Padding between a wearer's palm and a hard nylon band. It also closes a lead channel 3.4 mm wide in the band's face, and the opening through which a servo's plug and lead come.
- The face, from its free end: 40.5 mm flat, then a hollow round of 16 mm radius for about 19 mm, then about 18 mm straight to a hinge knuckle.
- The face is 30 mm high, but only 17.6 mm over its last 10 mm. Its rims are chamfered 0.6 mm.
- From 1.5 to 17.5 mm from the free end, most of the face is a painted aluminium cover, let in flush and held by three countersunk screws. The liner hides them.
- From there to 29 mm, the plug's opening leaves up to 12 x 16 mm of the face open. It ends 2 mm below the upper rim, and the leads in it lie over 2 mm below the face.
- The hinge must turn without rubbing on the padding.
- The band has 33 mm between its hard faces when shut, and opens 26° at its hinge. Hands start at 35 mm. The other face is padded too.
- Fitted and changed by hand, without tools, for each wearer.
- One for each of 10 devices a year, plus renewals.

A self-adhesive foam strip does this job. It is cut flat, bends into the hollow by hand and peels off for the next wearer.

It is 1 mm thick. With the same on the opposite face, the shut band leaves 31 mm. A 35 mm hand needs 4 mm more, some 38 mm from the hinge, so the band stands about 6° open on it and can still be drawn tight.

The strip is 28 mm wide on the 30 mm face, which keeps its edges 1 mm inside the rims and off the chamfers. It starts 1.5 mm from the free end and stops 3.5 mm short of the face's end, clear of the turning knuckle. Its last 6.5 mm narrow to 17.6 mm, because only the hinge's tongue lies under it there. The developed length is about 72 mm. Over the lead channel the foam simply spans the 3.4 mm gap. Over the plug's opening it has up to 12 x 16 mm to span and dips a little with the palm; the leads lie over 2 mm down there. Above that opening it has only 1 mm to stick to, so the strip is lined up with the upper rim first, 1 mm inside it.

The part in FreeCAD (millimetres):

```python
"""Palm liner, drawn bent as it lies on the band. Its end is as narrow as the hinge's tongue, on which it lies.

The face's free end is at x = -28, y = 32.5; z = 0 is the middle of the band's height.
"""

import math
import FreeCAD as App
import Part
from FreeCAD import Vector

BAND_HINGE = (38, 58)
KNUCKLE_R = 4
TONGUE_H = 17.6
PALM_Y = 32.5  # the face that lies on the palm, 33 from the shut band's other face
PALM_FLAT, PALM_R, PALM_LEAVES = (-28, 12.5), 16, 158  # that face: flat from and to, then a round, then straight to this angle on the knuckle
TONGUE_L = 10
LINER_T, LINER_W, LINER_START, LINER_SHORT = 1, 28, 1.5, 3.5  # closed-cell liners shut the leads' channels off from the skin


def polar(length, degrees):
    return Vector(length * math.cos(math.radians(degrees)), length * math.sin(math.radians(degrees)), 0)


def heading(a, b):
    return math.degrees(math.atan2(b.y - a.y, b.x - a.x))


def strap_runs(turns):
    """A strap laid round circles (centre, radius; left turns positive, its ends 0): each run's heading, and each turn's angle."""
    runs = [heading(a, b) - math.degrees(math.asin((rb - ra) / (b - a).Length)) for (a, ra), (b, rb) in zip(turns, turns[1:])]
    return runs, [(out - into) % 360 if r > 0 else -((into - out) % 360) for into, out, (_, r) in zip(runs, runs[1:], turns[1:])]


def strap_point(turns, k, degrees, side=0):
    return turns[k][0] + polar(side - turns[k][1], degrees + 90)


def alongside(turns, side, cut=(0, 0)):
    """The same way, that far to its left, and cut shorter at its two ends."""
    runs, _ = strap_runs(turns)
    return [(strap_point(turns, 0, runs[0], side) + polar(cut[0], runs[0]), 0), *[(centre, r - side) for centre, r in turns[1:-1]],
            (strap_point(turns, -1, runs[-1], side) - polar(cut[1], runs[-1]), 0)]


def strap_line(turns):
    runs, angles = strap_runs(turns)
    edges = []
    for k, run in enumerate(runs):
        edges.append(Part.LineSegment(strap_point(turns, k, run), strap_point(turns, k + 1, run)).toShape())
        if k < len(angles):
            edges.append(Part.Arc(*[strap_point(turns, k + 1, run + share * angles[k]) for share in (0, 0.5, 1)]).toShape())
    return edges


def strap_section(turns, thickness):
    sides = [alongside(turns, side * thickness / 2) for side in (1, -1)]
    lines = [strap_line(side) for side in sides]
    start, end = [Part.LineSegment(sides[0][k][0], sides[1][k][0]).toShape() for k in (0, -1)]
    return Part.Face(Part.Wire(lines[0] + [end] + lines[1][::-1] + [start]))


def strap(turns, thickness, width):
    section = strap_section(turns, thickness).translated(Vector(0, 0, -width / 2))
    return section.extrude(Vector(0, 0, width))


PALM_FACE = [(Vector(PALM_FLAT[0], PALM_Y, 0), 0), (Vector(PALM_FLAT[1], PALM_Y + PALM_R, 0), PALM_R), (Vector(*BAND_HINGE, 0) + polar(KNUCKLE_R, PALM_LEAVES), 0)]
PALM_LINER = alongside(PALM_FACE, LINER_T / 2, (LINER_START, LINER_SHORT))
LINER_TONGUE_L = TONGUE_L - LINER_SHORT

liner = strap(PALM_LINER, LINER_T, TONGUE_H)
liner = liner.fuse(strap(alongside(PALM_LINER, 0, (0, LINER_TONGUE_L)), LINER_T, LINER_W)).removeSplitter()

result = liner
Part.show(result)
```
